- Front wall of the water tray under an engraving machine's work table.
- Tray: folded from 1.5 sheet, 474 wide and 94 high outside, outer bend radius 3, with 15 wide rims turned inward at the top of both sides. This wall closes its open end, watertight.
- Datum: middle of the tray's underside.
- The table's top is 39 up. Long boards must be able to stick out over this wall.
- The tray should hold at least 30 of water before it spills.
- It empties through a spout in its floor, bore 16 and always open, so water stands in it only when grit blocks the spout.
- A G1/4 flushing cock, thread 13.16, goes through low on the right. Its nut inside is 17 across flats, its sealing ring outside 18 in diameter.
- Water with stone grit, all day.
- One in each machine, 200 a year.

Two needs set the height: boards pass at 39, and with its spout blocked the tray still holds at least 30 of water. The sill is at 37, which leaves 2 mm under a board and 35.5 mm of water over the tray's floor.

At both sides the wall rises to the full 94 in uprights 15 wide. They close the ends of the tray's side walls and rims, so the sides are tied to the sill and splashes stay in. The outer corners have the tray's own 3 mm radius, so the weld follows one line.

Stainless 304 stands wet grit without a coating that would wear off. It is 1.5 thick like the tray, which suits TIG welding, and simply laser-cut.

The cock's hole is 13.4, at 170 to the right and 14 up. The nut's corners reach 9.8 from its centre and so stay clear of the floor and its weld. Edges are broken by 0.3.

The model, in FreeCAD:

```python
"""Tray end. The origin is the middle of its lower edge, on its inner face, 258.5 ahead of the middle of the tray's underside; x points right, y up and z outward."""

import FreeCAD as App
import Part
from FreeCAD import Vector

SKIN = 1.5  # sheet of the tray and of this wall
EDGE_BREAK = 0.3  # on cut edges that a hand meets
TRAY_W = 474
TRAY_H = 94
TRAY_RIM = 15
TRAY_SILL = 37
DRAIN_Y, DRAIN_Z, DRAIN_HOLE = 170, 14, 13.4  # for G1/4


def break_edges(sheet, thick, size):
    """Chamfers the cut edges on both sides of the sheet; size 0 leaves it as the laser cuts it."""
    if not size:
        return sheet
    edges = [e for e in sheet.Edges if abs(e.Length - thick) > 0.01 and not e.isClosed()]  # the cock's round hole lies under its nut and sealing ring
    return sheet.makeChamfer(size, edges)


def rounded_plate(width, height, radius, y):
    plate = Part.makeBox(width, height, SKIN, Vector(-width / 2, y, 0))
    return plate.makeFillet(radius, [e for e in plate.Edges if e.BoundBox.ZLength > SKIN / 2])


def tray_end(edge, cock):
    end = rounded_plate(TRAY_W, TRAY_H, 2 * SKIN, 0)
    end = end.cut(rounded_plate(TRAY_W - 2 * TRAY_RIM, TRAY_H, 2, TRAY_SILL))
    if cock:
        end = end.cut(Part.makeCylinder(DRAIN_HOLE / 2, SKIN, Vector(DRAIN_Y, DRAIN_Z, 0)))
    return break_edges(end, SKIN, edge)


def make_tray_end(edge=EDGE_BREAK):
    return tray_end(edge, cock=True)


result = make_tray_end()
Part.show(result)
```
